This block carries a robot fingertip between the two side plates of the last link. 400 a year.

Origin in the middle of its underside, z toward the tip, mm. The side plates stand at x = ±10.25. Each covers z = 0 to 4.7 and y ±9.8, and has M2 screws at y = ±7.4, z = 2.35, that reach 3.5 inward. Together the three have to make a stiff frame.

The fingertip's metal core comes down on top at z = 4.7. It has a flange of 18 mm, a pilot of 7.96 diameter and 0.8 length below that, and an M2.5 thread up its middle. It must rest on its flange. To change a worn tip, the block may be taken out from between the plates. In a finger a drive turns 0.7 mm under the block, and in the thumb one lies right against its underside, so nothing may hang out there. The fingertip presses sideways with up to 26 N, 10.6 mm above the core's flange.

The block fills the space between the side plates' feet: 20.5 × 19.6 × 4.7 mm, milled from 6061-T6. Each end has two M2 threads, 4.1 mm deep for screws that enter 3.5.

One M2.5 screw from below holds the tip, and is reached once the block is out. Its head is sunk 2.5 mm, its full height, to stay clear of the drive. The core's recess on top is 8 mm across and 1.0 deep, 0.2 more than the pilot is long, so the flange takes the load and the pilot only centres. Between the two recesses 1.2 mm of metal is left for the screw to clamp.

The side load makes 26 × 10.6 = 276 N mm. The flange tips over its edge, 9 mm from the screw, so the screw sees 276 / 9 = 31 N, little for an M2.5.

The part in FreeCAD (millimetres):

```python
"""Tip seat."""

import FreeCAD as App
import Part
from FreeCAD import Vector

M2_D = 2
M2_5_D, M2_5_CLEAR, M2_5_RECESS = 2.5, 2.7, 5
LEAD_IN = 0.3
CROSS_THREAD = 4.1
THICK = 19.6
STEP = 10.25
FOOT = 4.7
SCREW_Y, SCREW_IN = 7.4, FOOT / 2
CROSS_SCREWS = [(side * SCREW_Y, SCREW_IN) for side in (1, -1)]
OUTPUT = Vector(0, 0, 0)  # the middle of the block
CORE_PILOT = 8
CORE_PILOT_HIGH = 0.8
CORE_RECESS = CORE_PILOT_HIGH + 0.2  # the core sits on its flange, and its pilot only centres it

UP = Vector(0, 0, 1)
DOWN = Vector(0, 0, -1)


def hole(part, mouth, inward, d, depth, lead_in=0):
    """A hole from the point mouth, with a chamfer at the mouth."""
    part = part.cut(Part.makeCylinder(d / 2, depth, mouth, inward))
    if lead_in:
        part = part.cut(Part.makeCone(d / 2 + lead_in, d / 2, lead_in, mouth, inward))
    return part


def screw_hole(part, mouth, inward, clear, recess, seat, depth):
    """Counterbored clearance hole; the head bears at depth seat."""
    part = hole(part, mouth, inward, clear, depth)
    return hole(part, mouth, inward, recess, seat)


def tapped_ends(part, centres, depth):
    """M2 holes in two opposite faces."""
    for y, z in centres:
        part = hole(part, Vector(-STEP, y, z), Vector(1, 0, 0), M2_D, depth)
        part = hole(part, Vector(STEP, y, z), Vector(-1, 0, 0), M2_D, depth)
    return part


def cross_piece():
    """The block between two cheeks' feet."""
    block = Part.makeBox(2 * STEP, THICK, FOOT, Vector(-STEP, -THICK / 2, 0))
    return tapped_ends(block, CROSS_SCREWS, CROSS_THREAD)


base = cross_piece()
base = hole(base, OUTPUT + Vector(0, 0, FOOT), DOWN, CORE_PILOT, CORE_RECESS, LEAD_IN)
base = screw_hole(base, OUTPUT, UP, M2_5_CLEAR, M2_5_RECESS, M2_5_D, FOOT)

result = base.removeSplitter()
Part.show(result)
```
